This piece holds a suction fan's motor over its impeller and lets the air out past it. Put z = 0 at the rim of the fan housing below, which is 92 mm outside and 88 mm inside. It has four screw lugs at 51 mm radius on the diagonals, for 2.9 mm screws. The motor's round board, 50 mm across, sits at z = 5 on three 2.2 mm screws at 21 mm radius (30°, 150°, 270°), and a 10 mm bearing tube passes down through the middle. The lead leaves toward +y. The impeller, 78 mm across, turns just below z = -1.8 at 19,500 rpm and pulls down with about 3 N. Above, a soft foam ring, 84 mm inside and 96 mm outside, would hang to z = 17.8 and needs a rim to seal on. Other leads pass at (±50, ±12) and need holding. Annual quantity: 50,000.

The forces are small, but the speed is high, so stiffness decides. Glass-filled nylon gives it, and one moulding replaces bracket, duct and cable holders.

A shallow cup of 30 mm radius carries the motor on three bosses. Twelve spokes, 1.6 mm thick and 10 mm deep, join it to the outer ring. They are deep along the axis, where the motor could rock, and thin across the flow. The open area between cup and ring is about π(42.7² − 30²) − 244 = 2,660 mm².

A lip 1 mm deep and 87.8 mm across drops into the housing and centres the motor over it. The outer ring rises to z = 19, which presses 1.2 mm into the foam and seals the outlet, except at the slot for the motor's lead.

A 5 mm slot in the ring lets the motor's lead out. Four forks outside, with slots about 4 mm wide at the mouth that narrow downward, hold the other leads.

CAD program (build123d, mm):

```python
"""Fan carrier. The rim of the fan housing, z = 0 in the brief, lies at z = 34 here."""

from math import cos, radians, sin, tan
from build123d import *

THIN = 2.0
RIB = 1.3
DRAFT, LOW_DRAFT = 1.0, 0.6
CUT = Mode.SUBTRACT
CLEAR = 3.3
SMALL_PILOT = 1.75
SMALL_BOSS = 4.4
FAN_R = 46.0
FAN_SPLIT_Z = 34.0
FAN_TOP_Z = 53.0
FAN_LUG_R = 51.0
FAN_LUG_T = 2.5
SPOKES = 12
FAN_BOARD_Z = 39.0
FAN_SCREW_R = 21.0
FAN_HUB_R = 30.0
FORK = (50.0, 12.0)
FORK_Z = (39.5, 51.5)
FORK_SLOT = 3.6


def four(x, y):
    return [(x, y), (-x, y), (-x, -y), (x, -y)]


def polar(r, angle):
    return r * cos(radians(angle)), r * sin(radians(angle))


def mirrored(*lines):
    """The lines in all four quadrants."""
    return [line for a, b in lines for line in zip(four(*a), four(*b))]


def lean(height, draft=DRAFT):
    return abs(height) * tan(radians(draft))


DIAGONALS = (45, 135, 225, 315)
FAN_POINTS = [polar(FAN_LUG_R, a) for a in DIAGONALS]
FAN_MOTOR_POINTS = [polar(FAN_SCREW_R, a) for a in (30, 150, 270)]


def pegs(points, d, z0, z1, mode=Mode.ADD, draft=DRAFT):
    """Round bosses or cored holes, d across at z0 and narrowing toward z1."""
    radii = (d / 2, d / 2 - lean(z1 - z0, draft))[::1 if z1 > z0 else -1]
    with Locations(*[(x, y, (z0 + z1) / 2) for x, y in points]):
        if draft:
            Cone(*radii, abs(z1 - z0), mode=mode)
        else:
            Cylinder(d / 2, abs(z1 - z0), mode=mode)


def holes(points, d, z0, z1):
    pegs(points, d, z0, z1, CUT, 0)


def pilots(points, d, z0, z1):
    """Cored holes for thread-forming screws, d across at half their depth."""
    pegs(points, d + lean(z1 - z0, LOW_DRAFT), z0, z1, CUT, LOW_DRAFT)


def rise(sketch, z0, z1, mode=Mode.ADD, draft=DRAFT):
    """The sketch at z0, extruded to z1 and narrowing on the way."""
    faces = [f.moved(Location((0, 0, z0))) for f in sketch.faces()]
    extrude([f if f.normal_at().Z * (z1 - z0) > 0 else -f for f in faces], amount=abs(z1 - z0), taper=draft, mode=mode)


def oblong(w, h, r=0, points=((0, 0),)):
    with BuildSketch() as sketch:
        with Locations(*points):
            RectangleRounded(w, h, r) if r else Rectangle(w, h)
    return sketch.sketch


def ribs(lines, z0, z1, t=RIB, mode=Mode.ADD):
    """Straight ribs, t thick at their root z0."""
    ends = [(Vector(a), Vector(b)) for a, b in lines]
    faces = [Face.make_rect((b - a).length, t, Plane((a + b) / 2, x_dir=b - a, z_dir=(0, 0, 1))) for a, b in ends]
    rise(ShapeList(faces), z0, z1, mode, LOW_DRAFT)


AXIS = [(0, 0)]


def fan_lugs(z0, z1):
    with BuildSketch() as lugs:
        with PolarLocations(FAN_LUG_R - 2, 4, start_angle=45):
            SlotCenterToCenter(4, 8)
        Circle(FAN_R - 1, mode=CUT)
    rise(lugs.sketch, z0, z1, draft=0)
    holes(FAN_POINTS, CLEAR, z0, z1)


plate, spoke_top = FAN_SPLIT_Z + THIN, FAN_SPLIT_Z + 10
with BuildPart() as carrier:
    pegs(AXIS, 2 * FAN_R, FAN_SPLIT_Z, FAN_TOP_Z, draft=LOW_DRAFT)
    ribs(mirrored(((FAN_R - 3, FORK[1]), (FORK[0] + FORK_SLOT / 2 + 2.4, FORK[1]))), FAN_SPLIT_Z, FORK_Z[1], THIN)
    rise(oblong(FORK_SLOT + 0.4, 2 * THIN, 0, four(*FORK)), *FORK_Z[::-1], CUT)
    pegs(AXIS, 2 * (FAN_R - THIN) + 0.1, FAN_TOP_Z, plate, CUT, LOW_DRAFT)
    pegs(AXIS, 2 * (FAN_R - THIN) - 0.2, FAN_SPLIT_Z, FAN_SPLIT_Z - 1, draft=0)
    holes(AXIS, 2 * (FAN_R - THIN) - 2.6, FAN_SPLIT_Z - 1, plate)
    fan_lugs(FAN_SPLIT_Z, FAN_SPLIT_Z + FAN_LUG_T)
    ribs([(polar(FAN_HUB_R - 1, a), polar(FAN_R - 1, a)) for a in (360 * (k + 0.5) / SPOKES for k in range(SPOKES))], FAN_SPLIT_Z, spoke_top, 1.6)
    pegs(AXIS, 2 * FAN_HUB_R, FAN_SPLIT_Z, spoke_top)
    pegs(AXIS, 2 * FAN_HUB_R - 3.4, spoke_top, plate, CUT)
    pegs(FAN_MOTOR_POINTS, SMALL_BOSS + 0.4, plate, FAN_BOARD_Z)
    pilots(FAN_MOTOR_POINTS, SMALL_PILOT, FAN_SPLIT_Z, FAN_BOARD_Z)
    holes(AXIS, 10.1, FAN_SPLIT_Z, plate)
    rise(oblong(5, 22, 0, [(0, FAN_R - 9)]), FAN_TOP_Z, FAN_BOARD_Z + 2.5, CUT)  # way for the lead

result = carrier.part
```
